This piece carries a servo motor on its machine and holds the front bearing. Datum: the mounting face; distances run backwards into the motor.

- Machine: 130 mm square face, pilot 110 h7 standing 3 mm forward, four M8 screws on a 145 mm circle.
- Bearing: 62 x 16 mm, front face at 6.5. A keeper ring with four M4 screws on a 74 mm circle clamps its outer ring, which must stand 0.3 mm proud.
- Shaft seal: 47 mm outside, from -2.5 to 4.5.
- Shaft: 30 mm, with a circlip from 5 to 6.5 that sweeps 38.6 mm and goes on from the front, before the seal.
- Frame: 130 mm square with recessed corners, bore 122 mm, front face at 17, sealed by a 1.5 mm O-ring.
- Four M5 tie bolts come from behind at (-35.5, 57) and its quarter turns, and end here.
- The wound stator starts at 27.7.

The bearing brings 1,490 N sideways or 490 N of thrust; the frame brings 21.6 N m and, from the rear bearing at 147, 510 N against the side load. Coolant spray outside, IP65. 5,000 a year.

The piece joins four round fits to a square plate, and at 5,000 a year that suits a die casting in A380 with the fits and holes machined.

The plate is 12 mm thick, with a neck to 17 that matches the frame. A spigot of 121.96 mm enters the frame by 5 mm and carries the O-ring groove.

The bearing seat is 62.01 mm and ends at 22.2, so the ring stands 0.3 mm proud for the keeper. Behind a 4 mm wall the casting is cored out, and eight ribs, 3.7 mm thick at the root, tie the bearing hub to the spigot. They carry the side load outward without a thick lump of metal.

The keeper's M4 holes are blind. About 3 mm of metal stays between them and the cores from the front, so no coolant gets in along the threads. The tie bolts' threads go right through, because they lie outside the O-ring.

The model, in CadQuery:

```python
"""Front flange."""

import math
import cadquery as cq

SQUARE, CORNER_D, PLATE_T = 130, 165, 12
PILOT_D, PILOT_H = 109.98, 3  # 110 h7 pilot of the 130 mm servo flange
MOUNT_PCD, MOUNT_D = 145, 9
SPOT_D, SPOT_DEEP = 17, 0.3  # spot faces behind the mounting holes, for M8 screws on ISO 7089 washers
FLAT, RECESS_R, EDGE_R = 42.5, 10, 1  # half the width of a flat, and the recessed corners between the flats
NECK_BLEND = 1
FRAME_AT = 17
TIE = (-35.5, 57)
STOCK, DRAFT, CORE_DRAFT, LEAD_IN = 0.5, 1.5, 2, 0.5  # machining stock and draft of the die castings, chamfers
FRAME_BORE = 122
SPIGOT_D = 121.96
SPIGOT_L = 5
SPIGOT_BORE = 116
GLAND_DEEP = 1.15
GLAND_W = 2
GLAND_FROM = 1.6
LOBE_POCKET = ((17, 62.4), (39.3, 50.5), (39.3, 62.4))  # cores in the corner lobes of the castings; pins: place, diameter
FLANGE_PINS = [((-22, 60.5), 4.4), ((-28.5, 59), 4.4)]
NECK_PIN = (-38.6, 50.6)
FRONT_BEARING = (30, 62, 16)
SEAT_FIT = 0.01  # the bearing's seat is H7
SEAL, SEAL_AT = (30, 47, 7), -2.5
FRONT_BEARING_AT = 6.5
KEEPER_AT = FRONT_BEARING_AT + FRONT_BEARING[2]
KEEPER_D = 91
KEEPER_BORE = 55
KEEPER_PCD = 74
KEEPER_TAP, KEEPER_POCKET = (4, 3.3, 9, 11), 7.5  # blind holes: size, core, thread, depth; how far their bosses are cored from the front
KEEPER_NIP = 0.3  # the outer ring stands so far out of its seat, for the keeper to clamp


def polar(radius, angle):
    return radius * math.cos(math.radians(angle)), radius * math.sin(math.radians(angle))


def turn_point(point, angle):
    c, s = polar(1, angle)
    return point[0] * c - point[1] * s, point[0] * s + point[1] * c


def four(point):
    return [turn_point(point, 90 * k) for k in range(4)]


def slope(angle):
    return math.tan(math.radians(angle))


TIES = four(TIE)
MOUNTS, KEEPER_SCREWS = four(polar(MOUNT_PCD / 2, 45)), four(polar(KEEPER_PCD / 2, 45))


def turned(*points, angle=360, axis=0):
    """A half section of (radius, z) points, revolved about Z or a parallel axis at x = axis."""
    return cq.Workplane("XZ").polyline(points).close().revolve(angle, (axis, 0, 0), (axis, 1, 0))


def inside(profile):
    """The room between a turned profile and the axis."""
    return turned((0, profile[0][1]), *profile, (0, profile[-1][1]))


def beyond(profile, z):
    """The room between a faced profile and the plane z."""
    return turned((profile[0][0], z), *profile, (profile[-1][0], z))


def band(r0, r1, z0, z1):
    return turned((r0, z0), (r1, z0), (r1, z1), (r0, z1))


def tapped(size, core, thread, depth):
    """A blind tapped hole down from z = 0, with the drill's point."""
    return turned((0, 0), (size / 2, 0), (size / 2, -thread), (core / 2, -thread), (core / 2, -depth), (0, -depth - core / 2 / slope(70)))


def placed(shape, points, z):
    """Copies of a shape at the points, at height z."""
    return cq.Workplane("XY", origin=(0, 0, z)).pushPoints(points).eachpoint(lambda loc: shape.moved(loc), True)


def body_outline(less=0, blend=0):
    """The square with recessed corners that the neck shares with the frame: smaller all round by less, its recesses filled by blend."""
    half, recess = SQUARE / 2 - less, less - blend
    corner = SQUARE - 2 * (FLAT - recess)
    reach = FLAT + RECESS_R
    return (
        cq.Sketch()
        .rect(2 * half, 2 * half)
        .push(four((SQUARE / 2, SQUARE / 2)))
        .rect(corner, corner, mode="s")
        .reset()
        .vertices(">X or <X or >Y or <Y")
        .fillet(EDGE_R)
        .reset()
        .vertices(cq.selectors.BoxSelector((-reach, -reach, -1), (reach, reach, 1)))
        .fillet(RECESS_R + recess)
        .reset()
    )


def lobe_pocket(pins):
    """The core of one corner lobe, with its pins."""
    pocket = cq.Sketch().polygon([*LOBE_POCKET, LOBE_POCKET[0]]).vertices().fillet(1.4).reset()
    for at, d in pins:
        pocket = pocket.push([at]).circle(d / 2).reset()
    return pocket


FLANGE_FRONT = [(SEAL[1] / 2 - 2, -PILOT_H), (PILOT_D / 2 - LEAD_IN, -PILOT_H), (PILOT_D / 2, LEAD_IN - PILOT_H), (PILOT_D / 2, 0), (CORNER_D / 2 + 1, 0)]
FLANGE_SEAL_SEAT = [(SEAL[1] / 2 + 0.3, -PILOT_H), (SEAL[1] / 2, 1 - PILOT_H), (SEAL[1] / 2, SEAL_AT + SEAL[2])]
FLANGE_BACK = [(SPIGOT_BORE / 2 - 1, FRAME_AT + SPIGOT_L), (SPIGOT_D / 2 - LEAD_IN, FRAME_AT + SPIGOT_L), (SPIGOT_D / 2, FRAME_AT + SPIGOT_L - LEAD_IN),
               (SPIGOT_D / 2, FRAME_AT), (CORNER_D / 2 - 3, FRAME_AT)]
FLANGE_SEAT_R = (FRONT_BEARING[1] + SEAT_FIT) / 2
FLANGE_BEARING_SEAT = [(FLANGE_SEAT_R + LEAD_IN + KEEPER_NIP, KEEPER_AT), (FLANGE_SEAT_R, KEEPER_AT - KEEPER_NIP - LEAD_IN), (FLANGE_SEAT_R, FRONT_BEARING_AT), (KEEPER_BORE / 2, FRONT_BEARING_AT),
                       (KEEPER_BORE / 2 - 0.5, FRONT_BEARING_AT - 0.5), (21.5, FRONT_BEARING_AT - 0.5), (21.5, SEAL_AT + SEAL[2] - 1)]
FLANGE_HUB_FACE = [(FLANGE_SEAT_R - 2, KEEPER_AT - KEEPER_NIP), (KEEPER_D / 2 + 2, KEEPER_AT - KEEPER_NIP)]
FLANGE_FLOOR = 3


def ear_pocket(z, depth):
    """The curved pocket around the first mounting hole, up from z, with round ends."""
    r, start, end = 8.6, 140, 310
    wide = 3.2 / 2
    narrow = wide - depth * slope(CORE_DRAFT)
    z1 = z + depth
    bend = turned((r - wide, z), (r + wide, z), (r + narrow, z1), (r - narrow, z1), angle=end - start)
    first = turned((r, z), (r - wide, z), (r - narrow, z1), (r, z1), angle=180, axis=r)
    last = turned((r, z), (r + wide, z), (r + narrow, z1), (r, z1), angle=180, axis=r)
    pocket = bend.union(first).union(last.rotate((0, 0, 0), (0, 0, 1), end - start))
    return pocket.rotate((0, 0, 0), (0, 0, 1), start).translate((*MOUNTS[0], 0))


machined = True

top = KEEPER_AT - KEEPER_NIP + STOCK
plate = cq.Sketch().rect(SQUARE, SQUARE).circle(CORNER_D / 2, mode="i").vertices().fillet(3).reset()
flange = cq.Workplane("XY", origin=(0, 0, PLATE_T)).placeSketch(plate).extrude(-PLATE_T - STOCK, taper=DRAFT)
neck = ((0, NECK_BLEND), (0.3 * NECK_BLEND, 0.3 * NECK_BLEND), (NECK_BLEND, 0), (FRAME_AT - PLATE_T + STOCK, 0))
outlines = [body_outline(z * slope(DRAFT), blend).moved(cq.Location((0, 0, PLATE_T + z))) for z, blend in neck]
flange = flange.union(cq.Workplane("XY").placeSketch(*outlines).loft(ruled=True))

# pilot, spigot and the shallow dish in the front face
flange = flange.union(inside([(PILOT_D / 2 + 0.4, -PILOT_H - STOCK), (PILOT_D / 2 + 0.6, 0), (SPIGOT_D / 2 + 0.6, FRAME_AT), (SPIGOT_D / 2 + 0.4, FRAME_AT + SPIGOT_L + STOCK)]))
flange = flange.cut(turned((27.5, -4), (50.5, -4), (49, -1), (29, -1)))

# cored from behind: bearing hub, keeper bosses and eight ribs
flange = flange.cut(inside([(SPIGOT_BORE / 2 - 2.2, FLANGE_FLOOR), (SPIGOT_BORE / 2 - 0.7, FLANGE_FLOOR + 1.5), (SPIGOT_BORE / 2, top)]))
flange = flange.union(inside([(37.2, FLANGE_FLOOR), (35.7, FLANGE_FLOOR + 1.5), (35, top)]))
floor = cq.Workplane("XY", origin=(0, 0, FLANGE_FLOOR - 1))
flange = flange.union(floor.pushPoints(KEEPER_SCREWS).circle(5.7).extrude(top - FLANGE_FLOOR + 1, taper=CORE_DRAFT))
flange = flange.union(floor.polarArray(46, 0, 360, 8).rect(26, 3.8).extrude(PLATE_T + 2, taper=CORE_DRAFT))
lobe = (
    cq.Workplane("XY", origin=(0, 0, FRAME_AT + STOCK))
    .placeSketch(lobe_pocket(FLANGE_PINS))
    .extrude(FLANGE_FLOOR + 1 - FRAME_AT - STOCK, taper=CORE_DRAFT)
)
for k in range(4):
    flange = flange.cut(lobe.rotate((0, 0, 0), (0, 0, 1), 90 * k))
flange = flange.cut(placed(cq.Solid.makeCone(1.3, 1.5, 6.5), four(NECK_PIN), FRAME_AT + STOCK - 6.5))

# cored from the front: a pocket in each ear, mounting holes and tie bolt holes
ear = ear_pocket(-STOCK, PLATE_T - 2.2)
for k in range(4):
    flange = flange.cut(ear.rotate((0, 0, 0), (0, 0, 1), 90 * k))
for places, d, length in ((MOUNTS, MOUNT_D - 0.6, PLATE_T + STOCK), (TIES, 4, FRAME_AT + 2 * STOCK)):
    flange = flange.cut(placed(cq.Solid.makeCone(d / 2, d / 2 - 0.35, length), places, -STOCK))
flange = flange.cut(placed(cq.Solid.makeCone(1.2, 1.5, KEEPER_TAP[2]), KEEPER_SCREWS, top - KEEPER_TAP[2]))
flange = flange.cut(placed(cq.Solid.makeCone(3, 2.7, KEEPER_POCKET + 1.5), KEEPER_SCREWS, -1.5))
flange = flange.cut(inside([(23.2, -4), (22.8, 4), (21, 4), (20.8, 5.2), (21, 6.5), (26.5, 6.5), (27, 7), (30.2, 7), (30.7, top)]))

if machined:
    flange = flange.cut(beyond(FLANGE_FRONT, -5))
    flange = flange.cut(beyond(FLANGE_BACK, top + 1))
    flange = flange.cut(beyond(FLANGE_HUB_FACE, top + 1))
    flange = flange.cut(inside(FLANGE_SEAL_SEAT))
    flange = flange.cut(inside(FLANGE_BEARING_SEAT))
    flange = flange.cut(band(FRAME_BORE / 2 - GLAND_DEEP, FRAME_BORE / 2, FRAME_AT + GLAND_FROM, FRAME_AT + GLAND_FROM + GLAND_W))
    flange = flange.cut(cq.Workplane("XY").pushPoints(MOUNTS).circle(MOUNT_D / 2).extrude(2 * FRAME_AT, both=True))
    flange = flange.cut(cq.Workplane("XY", origin=(0, 0, PLATE_T - SPOT_DEEP)).pushPoints(MOUNTS).circle(SPOT_D / 2).extrude(FRAME_AT))
    flange = flange.cut(cq.Workplane("XY").pushPoints(TIES).circle(5 / 2).extrude(2 * FRAME_AT, both=True))
    flange = flange.cut(placed(tapped(*KEEPER_TAP).val(), KEEPER_SCREWS, KEEPER_AT - KEEPER_NIP))

result = flange
```
